Background: a console drawer of about 8 kg must stay shut when its rack is wheeled down a 10° ramp, and open with a plain pull. This part, fixed to the rail, grips a striker on the drawer.

Requirements, measured forward from the rear fixing hole:

- Seat: a flat steel flange 1.5 mm thick, countersunk holes at 0 and 13 mm for 3 mm screws from below.
- Striker: an arrow head pointing back, 9 mm wide at its crest, 10.2 mm high. Shut, the crest is at 26.4 mm. Its nose slopes 25° and its flanks in front of the crest 45°.
- Hold at least 14 N; let go well under 50 N.
- Room: a box 6.5 mm behind, a moving steel wall 9.5 mm to one side, the drawer's sheet edge at 32.5 mm when shut.
- No lubrication, room air to 35 °C.
- 3,000 a year.

Two springy jaws grip the arrow from both sides, so the sideways forces cancel. Acetal suits them: it is springy and slides dry on the striker.

Each jaw is a beam 2.2 mm thick, 12 mm high and about 20 mm long. Its barb is pushed out a little over 1 mm as the crest passes. That takes about 10 N a jaw, and on the 45° holding face the pair resists about 20 N before friction. A friction of 0.15 would make that 20 × 1.15 / 0.85 = 27 N. Strain at the root is 1.5 × 2.2 × 1.15 / 20² = 1 %, low for acetal. The real release force needs a test, since friction adds to it.

The barbs' front faces slope about 23°, so shutting takes less force than opening. Roots have 1.5 mm fillets.

The part is injection moulded. Everything is one plan pulled straight up with 0.5° of draft, so the tool needs no slides. Two bosses with 2.4 mm pilot holes take thread-forming screws.

The model, in CadQuery:

```python
"""Catch. Two jaws that hold the drawer shut with about 27 N on their 45 degree barbs."""

import math

import cadquery as cq

CATCH_PITCH = 13
CATCH_H, JAW_X, JAW_Y, JAW_T, PILOT, BOSS_R = 12, 8, 5, 2.2, 2.4, 3
BARB_X = 28
BARB_Y = 3.1


def screw_bosses(plan, pitch):
    """Two bosses for thread-forming screws, blended into the rib of the plan."""
    plan = plan.push([(0, 0), (pitch, 0)]).circle(BOSS_R).reset().clean()
    roots = cq.selectors.BoxSelector((0, -PILOT, -1), (pitch, PILOT, 1))
    return plan.vertices(roots).fillet(0.5).reset()


rib, back, outside = PILOT / 2, JAW_X - 3, JAW_Y + JAW_T
half = [(0, rib), (back, rib), (back, outside), (BARB_X - 1.6, outside), (BARB_X + 0.4, BARB_Y + 3.1), (BARB_X + 2.8, outside - 0.6), (BARB_X + 4, JAW_Y - 0.2),
        (BARB_X, BARB_Y), (BARB_X - JAW_Y + BARB_Y, JAW_Y), (JAW_X, JAW_Y), (JAW_X, rib), (CATCH_PITCH, rib)]
outline = [(x, -y) for x, y in half] + half[::-1]

barbs = cq.selectors.BoxSelector((CATCH_PITCH + 1, -20, -1), (BARB_X + 10, 20, 1))
shoulders = cq.selectors.BoxSelector(
    (back - 0.1, JAW_Y - 0.1, -1), (JAW_X + 0.1, 20, 1)
) + cq.selectors.BoxSelector((back - 0.1, -20, -1), (JAW_X + 0.1, 0.1 - JAW_Y, 1))

plan = (
    cq.Sketch()
    .polygon(outline + outline[:1])
    .vertices(barbs)
    .fillet(0.6)
    .reset()
    .vertices(shoulders)
    .fillet(1.5)
    .reset()
)
plan = screw_bosses(plan, CATCH_PITCH)

# 0.5 degree draft: the outline shrinks and the pilot holes widen towards the top
draft = CATCH_H * math.tan(math.radians(0.5))
foot = plan.wires().val()
top = foot.offset2D(-draft, "intersection")[0].translate(cq.Vector(0, 0, CATCH_H))
catch = cq.Workplane(obj=cq.Solid.makeLoft([foot, top], True))

pilot = cq.Solid.makeCone(PILOT / 2, PILOT / 2 + draft, CATCH_H)
pilots = (
    cq.Workplane("XY")
    .pushPoints([(0, 0), (CATCH_PITCH, 0)])
    .eachpoint(lambda loc: pilot.moved(loc))
)

result = catch.cut(pilots)
```
